The long side member of a wheeled pallet that carries steel sheet in and out of a laser cutter.

Lengths count from the pallet's front face:

- End members fill the first 50 mm and the last, from 3360 mm on. Two cross members butt against the inner side, centred at 1145 and 2265 mm.
- Each end member brings 0.94 kN, each cross member 1.88 kN.
- Wheels stand at 265, 1225, 2185 and 3145 mm, hung from plates 50 mm inside the pallet's outer face. On an uneven track only the outer two may carry.
- The pallet's top is 600 mm over the floor; wheel rims reach 498 mm.
- A towing arm is welded to the outer face near the rear.
- Heat and slag from above.
- 400 a year.

Between pallet top and wheel rims there are 102 mm, so a section 100 mm deep uses the height and clears the rims by 2. The wheel plates and the towing arm need flat faces 50 mm apart. A standard hollow section of 50 x 100 mm gives both. It is S235, sawn square to 3310 mm, welded between the end members and painted.

The hard case is the pallet standing on its outer wheels. Each takes 2.82 kN, and at the cross members the moment is 2.82 x 880 - 0.94 x 1120 = 1430 N m. With a 4 mm wall the section has about 27,000 mm³, so the stress is 53 MPa. The tube would then sag 4.5 mm at mid-length and 3.9 mm at the inner wheels, and settle on these wherever the track under them lies less than 3.9 mm low. An open channel would twist far more under any load off its shear centre.

The model, in CadQuery:

```python
"""Lower side tube."""

import cadquery as cq

PALLET_W, PALLET_H, PALLET_WALL, BAY = 50, 100, 4, 1070
PALLET_L = 3 * BAY + 4 * PALLET_W


def tube(span, w, h, wall):
    """Cold-formed hollow section, EN 10219."""
    start, end = span
    plane = cq.Workplane("XZ", origin=(0, end, 0))
    outer = plane.rect(w, h).extrude(end - start).edges("|Y").fillet(2 * wall)
    inner = plane.rect(w - 2 * wall, h - 2 * wall).extrude(end - start).edges("|Y").fillet(wall)
    return outer.cut(inner)


result = tube((PALLET_W, PALLET_L - PALLET_W), PALLET_W, PALLET_H, PALLET_WALL)
```
